A slide-in power module is a sheet tray full of live electronics. It needs a top, which is also where the user takes hold to pull the module out. Datum: middle of the tray's front face, lower edge; x across, y back, z up.

- The tray's side walls have inner faces at x ±98 and end at z 83. Its front and rear walls, at y 0 and 535, end at z 84.
- M3 flat screws come through the side walls at y 50 and 485, z 77.
- Heat sinks reach z 83 from y 75 to 225.
- The bay leaves room up to z 87.6, and the front cover 45 mm ahead of the tray.
- Fan screws stand out to y −5. A lock lever takes up x −98 to −79 at the front.
- Pull by hand: up to 100 N.
- Four a cabinet, 6,000 a year; dry room.

Cover and handle are one piece of 1 mm galvanised DX51D. At 6,000 a year a blanking die cuts the outline in one stroke, and the folds follow.

The top lies on the tray's end walls, from z 84 to 85. It clears the heat sinks by 1 mm and the bay by 2.6 mm. Two side flanges reach down to z 70 inside the tray's walls. Their M3 collars point inward, so the screws go in from outside and no nut can fall among live parts.

At the front the sheet runs on 23 mm and turns down 15 mm. That lip leaves 17 mm for fingers in front of the fan screws. It is 131 mm wide and starts at x −48, clear of the lever.

A bare lower edge on the lip is 1 mm sheet, burr and all, and can cut the fingers that pull on it. So that edge has a closed hem, 6 mm high, turned up against the lip's front face with its fold at z 70. The blank is folded with its burr side up, which shuts the burr inside the hem. The 17 mm for fingers stay, and the front cover is 21 mm ahead of the hem.

A 100 N pull at the lip's lower edge bends it at the fold with 100 × 14.5 / (131 × 1² / 6) = 66 MPa, under half of 140 MPa, a cautious yield for a grade whose standard sets none.

CAD program (CadQuery, mm):

```python
"""Power lid."""

import cadquery as cq

THIN = 1
CORNER = 2.5  # a flange ends this far short of the next
MODULE_W, MODULE_L, MODULE_H = 198, 535, 85
HALF = MODULE_W / 2
LID_Z = MODULE_H - THIN
LIP_X = (-48, 83)
LIP_REACH = 23
LIP_H = 15
HEM = 6  # height of the closed hem on the lip's lower edge
STEP_Z = 70

POWER_LID_SEATS = [(y, 77) for y in (50, MODULE_L - 50)]


def block(xs, ys, zs):
    size = [b - a for a, b in (xs, ys, zs)]
    return cq.Workplane(origin=(xs[0], ys[0], zs[0])).box(*size, centered=False)


def lip():
    """The grip; its hem's two layers are drawn as one, burr side inward."""
    low = MODULE_H - LIP_H
    fold = low + THIN  # the hem is rounded about this height
    front, back = -LIP_REACH - THIN, THIN - LIP_REACH
    outer = block(LIP_X, (-LIP_REACH, MODULE_L), (fold, MODULE_H))
    inner = block(LIP_X, (back, MODULE_L), (fold, LID_Z))
    hem = (
        cq.Workplane("YZ", origin=(LIP_X[0], 0, 0))
        .moveTo(front, low + HEM)
        .lineTo(front, fold)
        .threePointArc((-LIP_REACH, low), (back, fold))
        .lineTo(back, low + HEM)
        .close()
        .extrude(LIP_X[1] - LIP_X[0])
    )
    bend = "|X and >Z and <Y"
    return outer.edges(bend).fillet(2 * THIN).cut(inner.edges(bend).fillet(THIN)).union(hem)


def collars(lid, points, thread, t=THIN, height=1):
    """Tapped collars, drawn out of the sheet's far side."""
    for start in (-x, x - t - height):
        lid = lid.union(
            cq.Workplane("YZ", origin=(start, 0, 0))
            .pushPoints(points)
            .circle((thread + t) / 2)
            .extrude(t + height)
        )
    return lid.cut(cq.Workplane("YZ").pushPoints(points).circle(thread / 2).extrude(x, both=True))


x = HALF - THIN
flanges = (CORNER, MODULE_L - CORNER)
lid = (
    block((-x, x), flanges, (STEP_Z, MODULE_H))
    .edges("|Y and >Z")
    .fillet(2 * THIN)
    .cut(
        block((THIN - x, x - THIN), flanges, (STEP_Z, LID_Z))
        .edges("|Y and >Z")
        .fillet(THIN)
    )
    .union(block((CORNER - x, x - CORNER), (0, MODULE_L), (LID_Z, MODULE_H)))
    .union(lip())
)

result = collars(lid, POWER_LID_SEATS, 3)
```
